Five cultivator tines hang under this plate, which is carried by a steel leg at its front. Datum: the middle of the side tines' line, on the plate's top.

- M8 tine bolts: one 55.5 mm ahead; two 55.5 mm behind, 37.5 mm each side; two on the datum line, adjustable from 54 to 94 mm each side.
- Each tine has a 22 x 23 mm seat below and a tongue 8.5 mm fore and aft, 17.5 mm across and 3 mm high, which must keep it facing forward within 2.5°. Nuts with 17.5 mm washers go on top.
- The leg is a channel 30 mm wide with 8 mm flanges facing forward, joined permanently. Its back crosses the plate's top 72 mm ahead and slopes 19.5° forward going down.
- A stone may push any one tine back with 200 N, 127 mm below the top.
- Stay within 260 mm width and 25 mm depth, so that soil passes.
- Wet, abrasive soil.
- 10,000 a year.

A stone puts 200 x 0.127 = 25 N m into one tine seat, so the plate must resist twisting without much weight. I press it from 4 mm S355 with a skirt 10 mm deep round its edge as far as the leg. The slots are pierced afterwards, so forming can't distort them.

Slots 9 mm wide take the tongues. The 0.5 mm of play over the 13.5 mm between the tongue's rounded corners lets a tine turn by 2.1°. Three slots are 18 mm long; the side ones are 58 mm, which gives the 40 mm of adjustment.

Ribs 2 mm deep stiffen the sheet behind the lead tine and behind the side slots. The window in the middle has a lip turned down 7 mm; the shallow lip and 10 mm corners keep its edge from splitting.

At the nose the skirts deepen to 14 mm and lap the leg's flanges by 7.5 mm for welding. Powder coating follows. The plate is estimated to yield at about 310 N on a side tine set widest, which is still to be tested.

CAD program (FreeCAD, mm):

```python
"""Tine plate."""

from math import cos, pi, radians, sin, sqrt, tan
import FreeCAD as App
import Part
from FreeCAD import Vector

WHEEL_D = 610
AXLE = Vector(0, 0, WHEEL_D / 2)
SHEET = 2.5
TUBE_D = 18
TUBE_WALL = 1.5
FLAT_W = pi * (TUBE_D - TUBE_WALL) / 2 + TUBE_WALL
RAIL_L, RAIL_SLOPE = 445, 11
RAIL_WAY = Vector(cos(radians(RAIL_SLOPE)), 0, sin(radians(RAIL_SLOPE)))
FRAME_BOLT = AXLE - RAIL_WAY * RAIL_L
FOOT_RAKE = 21.5
DOWN = Vector(sin(radians(FOOT_RAKE)), 0, -cos(radians(FOOT_RAKE)))
AHEAD = Vector(cos(radians(FOOT_RAKE)), 0, sin(radians(FOOT_RAKE)))
CLAMP_AT = 115
CHANNEL_W = 30
CLAMP_FACE = FLAT_W / 2 + SHEET
PLATE_TILT = 2
PLATE = App.Placement(Vector(-491.5, 0, 129), App.Rotation(Vector(0, 1, 0), -PLATE_TILT))
PLATE_T = 4
PLATE_SKIRT, PLATE_EDGE, PLATE_CORNER = 10, 6.5, 8
PLATE_REAR, PLATE_WAIST, PLATE_LOBE = (-72, 68), (-36, 80), (-15.5, 116)
PLATE_SHOULDER, PLATE_THROAT, PLATE_NOSE = (19, 116), (34, 55), (72, CHANNEL_W / 2 + PLATE_T + 0.4)
NOSE_END, NOSE_LAP, NOSE_SKIRT, NOSE_RAMP = 105, 7.5, 14, (40, 72)  # the skirts deepen and lap the leg for the weld
WINDOW_REAR, WINDOW_SIDE, WINDOW_FRONT = -47, (-1, 30), 31
WINDOW_CORNER, WINDOW_LIP = 10, 7  # wide corners and a shallow lip, so that the turned edge doesn't split
TINE_PITCH = 55.5
REAR_TINE_Y = 37.5
SIDE_TINE_RANGE = (54, 94)
SLOT_W, SLOT_L, SLOT_CORNER = 9, 18, 2  # takes a tine's tongue; those of the side tines are longer by their range
RIB_BEHIND, RIB_R, RIB_DEPTH, RIB_ROOT = 15.5, 4, 2, PLATE_T + 0.5
SIDE_RIB_Y, FRONT_RIB_Y = (38, 80), 11


def on_clamp(ahead):
    """A place on the axis of the bolt that clamps the leg to the cultivator's frame: x down the leg, z forward."""
    return App.Placement(FRAME_BOLT + DOWN * CLAMP_AT + AHEAD * ahead, App.Rotation(Vector(0, 1, 0), 90 - FOOT_RAKE))


RIBS = [((TINE_PITCH - RIB_BEHIND, 0), 2 * FRONT_RIB_Y), *(((-RIB_BEHIND, side * sum(SIDE_RIB_Y) / 2), SIDE_RIB_Y[1] - SIDE_RIB_Y[0]) for side in (-1, 1))]
SLOTS = [((TINE_PITCH, 0), SLOT_L), *(((-TINE_PITCH, side * REAR_TINE_Y), SLOT_L) for side in (-1, 1)),
         *(((0, side * sum(SIDE_TINE_RANGE) / 2), SLOT_L + SIDE_TINE_RANGE[1] - SIDE_TINE_RANGE[0]) for side in (-1, 1))]
WINDOW = [(WINDOW_REAR, 0), (WINDOW_SIDE[0], -WINDOW_SIDE[1]), (WINDOW_FRONT, 0), WINDOW_SIDE]


def corner_bend(corner, inward, circle, reach):
    """Three points, from the straight edge to the circle, of the arc that rounds their corner.

    Its centre lies inward of the straight edge and at reach from the circle's centre.
    """
    start = Vector(*corner) + inward * PLATE_CORNER
    way = Vector(-inward.y, inward.x, 0)
    offset = start - circle.Center
    along = offset.dot(way)
    root = sqrt(along ** 2 - offset.dot(offset) + reach ** 2)
    centre = start + way * min(-along - root, -along + root, key=abs)
    on_line = centre - inward * PLATE_CORNER
    on_circle = circle.Center + (centre - circle.Center) * (circle.Radius / reach)
    middle = centre + ((on_line + on_circle) * 0.5 - centre).normalize() * PLATE_CORNER
    return [on_line, middle, on_circle]


def plate_outline():
    waist = Part.Circle(Vector(*PLATE_REAR), Vector(*PLATE_WAIST), Vector(*PLATE_LOBE))
    throat = Part.Circle(Vector(*PLATE_SHOULDER), Vector(*PLATE_THROAT), Vector(*PLATE_NOSE))
    rear = corner_bend(PLATE_REAR, Vector(1, 0, 0), waist, waist.Radius + PLATE_CORNER)
    lobe = corner_bend(PLATE_LOBE, Vector(0, -1, 0), waist, waist.Radius + PLATE_CORNER)
    shoulder = corner_bend(PLATE_SHOULDER, Vector(0, -1, 0), throat, throat.Radius + PLATE_CORNER)
    nose = corner_bend(PLATE_NOSE, Vector(0, 1, 0), throat, throat.Radius - PLATE_CORNER)  # a hollow corner
    end = Vector(NOSE_END - PLATE_CORNER, PLATE_NOSE[1] - PLATE_CORNER, 0)
    bends = [
        rear,
        [rear[2], Vector(*PLATE_WAIST), lobe[2]],
        lobe[::-1],
        shoulder,
        [shoulder[2], Vector(*PLATE_THROAT), nose[2]],
        nose[::-1],
        [end + Vector(0, PLATE_CORNER, 0),
         end + Vector(PLATE_CORNER * sin(pi / 4), PLATE_CORNER * cos(pi / 4), 0),
         end + Vector(PLATE_CORNER, 0, 0)],
    ]
    bends = bends + [[Vector(p.x, -p.y, 0) for p in reversed(bend)] for bend in reversed(bends)]
    edges = []
    for bend, following in zip(bends, bends[1:] + bends[:1]):
        edges.append(Part.Arc(*bend).toShape())
        if bend[2].distanceToPoint(following[0]) > 0.001:
            edges.append(Part.LineSegment(bend[2], following[0]).toShape())
    return Part.Wire(edges)


def window_outline():
    window = Part.makePolygon([Vector(x, y, 0) for x, y in WINDOW + WINDOW[:1]])
    return window.makeOffset2D(-WINDOW_CORNER).Wires[0].makeOffset2D(WINDOW_CORNER).Wires[0]


def plate_form(inset, depth):
    """All that lies under the plate's top skin (inset 0) or its lower skin (inset PLATE_T), down to depth."""
    outline, window = plate_outline(), window_outline()
    if inset:
        outline, window = outline.makeOffset2D(-inset).Wires[0], window.makeOffset2D(inset).Wires[0]
    height = Vector(0, 0, depth - inset)
    form = Part.Face(outline).extrude(height).cut(Part.Face(window).extrude(height))
    form = form.translated(Vector(0, 0, -depth))
    form = form.makeFillet(PLATE_EDGE - inset, [e for e in form.Edges if e.BoundBox.ZMin > -inset - 0.1])
    r = RIB_R + inset
    for (x, y), length in RIBS:  # they stiffen the plate behind the lead tine and the side slots
        end = length / 2
        profile = Part.Wire([
            Part.Arc(Vector(0, -end - r, 0), Vector(r * sin(pi / 4), -end - r * cos(pi / 4), 0), Vector(r, -end, 0)).toShape(),
            Part.LineSegment(Vector(r, -end, 0), Vector(r, end, 0)).toShape(),
            Part.Arc(Vector(r, end, 0), Vector(r * sin(pi / 4), end + r * cos(pi / 4), 0), Vector(0, end + r, 0)).toShape(),
            Part.LineSegment(Vector(0, end + r, 0), Vector(0, -end - r, 0)).toShape(),
        ])
        rib = Part.Face(profile).revolve(Vector(0, 0, 0), Vector(0, 1, 0), 360)
        form = form.cut(rib.translated(Vector(x, y, RIB_R - RIB_DEPTH)))
        rim = App.BoundBox(x - r, y - end - r, -inset - 0.1, x + r, y + end + r, -inset + 0.1)
        form = form.makeFillet(RIB_ROOT - inset, [e for e in form.Edges if rim.isInside(e.BoundBox)])
    return form


def under_lip(depth):
    """The room below the edge of the window's lip."""
    outline = window_outline().makeOffset2D(PLATE_T + 1).Wires[0]
    room = Part.Face(outline).extrude(Vector(0, 0, depth - WINDOW_LIP))
    return room.translated(Vector(0, 0, -depth))


leg = PLATE.inverse() * on_clamp(-CLAMP_FACE)
plate = plate_form(0, NOSE_SKIRT).cut(plate_form(PLATE_T, NOSE_SKIRT)).cut(under_lip(NOSE_SKIRT))

# the trimmed edge of the skirts
trim = [(-NOSE_END, -PLATE_SKIRT), (-NOSE_END, -NOSE_SKIRT), (NOSE_RAMP[1], -NOSE_SKIRT), (NOSE_RAMP[0], -PLATE_SKIRT)]
trim = Part.makePolygon([Vector(x, -2 * PLATE_LOBE[1], z) for x, z in trim + trim[:1]])
plate = plate.cut(Part.Face(trim).extrude(Vector(0, 4 * PLATE_LOBE[1], 0)))
beyond = Part.makeBox(2 * NOSE_END, 2 * NOSE_END, NOSE_END, Vector(-NOSE_END, -NOSE_END, NOSE_LAP))
beyond.Placement = leg
plate = plate.cut(beyond)

# notch for the leg
notch_x = leg.Base.x + leg.Base.z * tan(radians(FOOT_RAKE - PLATE_TILT))
notch_w = 2 * (PLATE_NOSE[1] - PLATE_T)
plate = plate.cut(Part.makeBox(NOSE_END, notch_w, 4 * PLATE_SKIRT, Vector(notch_x, -notch_w / 2, -2 * PLATE_SKIRT)))

for (x, y), length in SLOTS:
    slot = Part.makeBox(SLOT_W, length, PLATE_T, Vector(x - SLOT_W / 2, y - length / 2, -PLATE_T))
    plate = plate.cut(slot.makeFillet(SLOT_CORNER, [e for e in slot.Edges if e.BoundBox.ZLength > PLATE_T / 2]))

result = plate.removeSplitter()
Part.show(result)
```
